This gear turns the shaft of two bucket wheels that dig in basalt sand. The gear space is closed, but some dust will get in.

Measured outward from the shaft bearing's outer face:
- Bearing 15 x 32 x 9; the gear must press on its inner ring only.
- The bearing's plate ends at 1 mm and has a 27 mm hole there.
- Shaft 15 mm, with a 5 x 5 x 25 round-ended key from 1 to 26 mm.
- The next hub on the shaft starts at 11 mm and clamps the gear.
- The pinion has 18 teeth, module 1, 20 degrees, and lies at 2 to 11 mm, 39 mm from the shaft.
- A sloping fixed wall passes 37 mm from the shaft's axis at the 2 mm mark, and further off beyond it.
- Torque 10 N m at 18 rpm, 18 N m peak.

Quantity: two a year.

39 mm less the pinion's 9 leaves a pitch radius of 30, so 60 teeth. The tips reach 31 mm and pass the fixed wall with 6 mm to spare.

At 10 N m the teeth carry 333 N, at the peak 600 N. Over the full 9 mm of width the flanks see about 690 and 925 MPa. That, and the dust, call for a hard surface: 16MnCr5, turned, broached, hobbed, case-hardened and ground in the bore.

A boss 19 mm across and 2 mm long reaches through the plate's 27 mm hole to the bearing's inner ring. It keeps the toothed disc 1 mm off the plate and lets the next hub clamp gear and bearing together. The inner ring is only about 20.5 mm across: a boss of 24 mm, with an end face of 23 mm inside the chamfer, would stand over the bearing's seal by some 1.2 mm all round and could rub on it. The keyway reaches 7.5 + 2.3 = 9.8 mm from the axis, so it cuts through the boss, whose radius is 9.5 mm; the rest of the boss's face still carries the clamping force.

The key's straight part meets the gear over 7.5 mm. At 18 N m it presses with 2400 / (2 × 7.5) = 160 MPa. The disc stays solid.

The model, in build123d:

```python
"""Dig gear. z runs outward along the shaft; the bearing's outer face is at z = 43."""

import math
from collections import namedtuple
from functools import cache
from build123d import *

CUT = Mode.SUBTRACT
Z = Vector(0, 0, 1)


def polar(r, angle, about=(0, 0)):
    return (about[0] + r * math.cos(math.radians(angle)), about[1] + r * math.sin(math.radians(angle)))


def both(size):
    return (-size, size)


Turned = namedtuple("Turned", "start outside inside", defaults=((),))
EDGE = 0.5  # lead-in chamfer of turned ends and bores
DIG_MODULE, DIG_TEETH = 1, (60, 18)
DIG_KEY = (5, 25, 3, 2.3)
DIG_GEAR = Turned(43, [(19, 45), (DIG_MODULE * (DIG_TEETH[0] + 2), 54)], [(15, 54)])  # the boss stays within the bearing's inner ring, 20.5 across


def prism(outline, z0, z1, mode=Mode.ADD, r=0, plane=Plane.XY):
    with BuildSketch(plane.offset(z0)) as sketch:
        Polygon(*outline, align=None)
        if r:
            fillet(sketch.vertices(), r)
    extrude(sketch.sketch, amount=z1 - z0, dir=plane.z_dir, mode=mode)


def block(x0, x1, y0, y1, z0, z1, mode=Mode.ADD, r=0, plane=Plane.XY):
    prism([(x0, y0), (x1, y0), (x1, y1), (x0, y1)], z0, z1, mode, r, plane)


def spun(outline, mode=Mode.ADD):
    """Revolves (radius, z) points about z."""
    with BuildSketch(Plane.XZ) as sketch:
        Polygon(*outline, align=None)
    revolve(sketch.sketch, Axis.Z, mode=mode)


def contour(start, steps, way):
    """The (radius, z) points of stepped diameters, outside (1) or inside (-1), with each free edge chamfered."""
    points, z = [], start
    for k, (d, end) in enumerate(steps):
        before, after = (not 0 <= j < len(steps) or (steps[j][0] - d) * way < -2 * EDGE for j in (k - 1, k + 1))
        early, late = (EDGE * (0 <= j < len(steps) and 0 < (steps[j][0] - d) * way < 0.1) for j in (k - 1, k + 1))  # a lead-in up to a bearing's journal
        points += [(d / 2 - way * EDGE, z), (d / 2, z + EDGE)] if before else [(d / 2, z + early)]
        points += [(d / 2, end - EDGE), (d / 2 - way * EDGE, end)] if after else [(d / 2, end - late)]
        z = end
    return points


def turned(shape):
    bore = contour(shape.start, shape.inside, -1) or [(0, shape.start), (0, shape.outside[-1][1])]
    spun(contour(shape.start, shape.outside, 1) + bore[::-1])


def keyway(key, shaft_d, z0, z1):
    block(0, shaft_d / 2 + key[3], *both(key[0] / 2), z0, z1, CUT)


def gear_teeth(count, z0, z1):
    """Cuts involute tooth gaps, 20 degrees, into a blank; a tooth stands on +x."""
    pitch = DIG_MODULE * count / 2
    base, root, tip = pitch * math.cos(math.radians(20)), pitch - 1.25 * DIG_MODULE, pitch + 1.2 * DIG_MODULE
    involute = lambda r: math.tan(a := math.acos(min(base / r, 1))) - a
    half = lambda r: math.degrees((math.pi * DIG_MODULE / 4 + 0.04) / pitch + involute(r) - involute(pitch))
    low = max(base, root + 0.1)
    radii = [low + (tip - low) * k / 4 for k in range(5)]
    with BuildSketch() as gap:
        with BuildLine():
            for s in (-1, 1):
                Spline(*[polar(r, s * half(r)) for r in radii])
            Polyline(polar(low, -half(low)), polar(root, -half(low)), polar(root, half(low)), polar(low, half(low)))
            Line(polar(tip, -half(tip)), polar(tip, half(tip)))
        make_face()
    with BuildSketch(Plane.XY.offset(z0)) as gaps:
        with PolarLocations(0, count, 180 / count):
            add(gap.sketch)
    extrude(gaps.sketch, amount=z1 - z0, dir=Z, mode=CUT)


@cache
def make_dig_gear():
    with BuildPart() as gear:
        turned(DIG_GEAR)
        keyway(DIG_KEY, 15, DIG_GEAR.start, DIG_GEAR.outside[-1][1])
        gear_teeth(DIG_TEETH[0], DIG_GEAR.outside[0][1], DIG_GEAR.outside[1][1])
    return gear.part


result = make_dig_gear()
```
